The supply's earth wire ends at a screw on a plastic terminal block, but the metal valve body is what needs earthing. Design the link between the two, for 100,000 valves a year.

Datum: the earth screw's axis on the block's top face. The screw is M3, with a 7 mm square clamp washer. The block's side is 8.5 mm away. At 14.2 mm, in the same direction, an M4 screw goes into the body through a metal sleeve. The sleeve's top is 11.04 mm below the datum face, and the link is clamped there under a 7.6 mm spring washer.

An insulating barrier stands 4 mm to one side of the line between the screws. Level with the sleeve's top, the box wall is 18.7 mm from the earth screw's axis.

It carries current only in a fault, from an 18 AWG wire, and must then have very low resistance. Nothing moves in service, though the machine shakes.

A fault must find a short, solid path from the earth screw to the body. A single strip of C260 brass gives that; it bends well and is blanked and formed in one run from 0.6 mm stock.

The strip is 7 mm wide, as wide as the clamp washer, and passes the barrier with 0.5 mm to spare. Between the screws the path is about 25 mm long. Its resistance is 6.2e-8 x 0.025/4.2e-6 = 0.4 milliohm.

It lies flat under the earth screw, turns down 0.6 mm outside the block's side, drops 11.04 mm and turns out again onto the sleeve. Both ends therefore lie flat on their seats before the screws are tightened. The inner bend radius is 0.6 mm. A larger one would run under the spring washer, whose edge is only 0.1 mm from the bend.

The holes are 3.3 mm for M3 and 4.3 mm for M4. The lower end stops 1 mm short of the box wall.

The part in FreeCAD (millimetres):

```python
"""Earth strap."""

import math

import FreeCAD as App
import Part
from FreeCAD import Vector

BOX_SCREWS = [(-6, 14.2), (6, -14.2)]
BOX_FLOOR = 3
SCREW_HOLE_D = 3.3
TB_W = 17
TB_H = 14
TB_WALL = 2
SLEEVE_BORE = 4.3
SLEEVE_HEAD_T = 1
SLEEVE_L = SLEEVE_HEAD_T + TB_WALL + BOX_FLOOR - 0.04  # its head nips block and box, then the screw clamps metal on metal
STRIP_T = 0.6
STRAP_W, STRAP_R, STRAP_TAIL = 7, 0.6, 3.5


def bend(centre, radius, side):
    """A quarter arc seen from the side, above right of its centre (side 1) or below left (side -1)."""
    r = side * radius
    d = r * math.sqrt(0.5)
    return Part.Arc(centre + Vector(0, 0, r), centre + Vector(d, 0, d), centre + Vector(r, 0, 0)).toShape()


STRAP_SPAN, STRAP_DROP = BOX_SCREWS[0][1], BOX_FLOOR + TB_H - SLEEVE_L

# Side view of the strip, drawn on its front edge
y = -STRAP_W / 2
x_start, x_end = -STRAP_TAIL, STRAP_SPAN + STRAP_TAIL
upper = Vector(TB_W / 2, y, -STRAP_R)
lower = Vector(TB_W / 2 + 2 * STRAP_R + STRIP_T, y, -STRAP_DROP + STRIP_T + STRAP_R)
r_in, r_out = STRAP_R, STRAP_R + STRIP_T

outline = Part.Wire([
    Part.makeLine(Vector(x_start, y, STRIP_T), upper + Vector(0, 0, r_out)),
    bend(upper, r_out, 1),
    Part.makeLine(upper + Vector(r_out, 0, 0), lower - Vector(r_in, 0, 0)),
    bend(lower, r_in, -1),
    Part.makeLine(lower - Vector(0, 0, r_in), Vector(x_end, y, STRIP_T - STRAP_DROP)),
    Part.makeLine(Vector(x_end, y, STRIP_T - STRAP_DROP), Vector(x_end, y, -STRAP_DROP)),
    Part.makeLine(Vector(x_end, y, -STRAP_DROP), lower - Vector(0, 0, r_out)),
    bend(lower, r_out, -1),
    Part.makeLine(lower - Vector(r_out, 0, 0), upper + Vector(r_in, 0, 0)),
    bend(upper, r_in, 1),
    Part.makeLine(upper + Vector(0, 0, r_in), Vector(x_start, y, 0)),
    Part.makeLine(Vector(x_start, y, 0), Vector(x_start, y, STRIP_T)),
])
strap = Part.Face(outline).extrude(Vector(0, STRAP_W, 0))

for x, diameter in [(0, SCREW_HOLE_D), (STRAP_SPAN, SLEEVE_BORE)]:
    strap = strap.cut(Part.makeCylinder(diameter / 2, STRAP_DROP + 2, Vector(x, 0, -STRAP_DROP - 1)))

result = strap
Part.show(result)
```
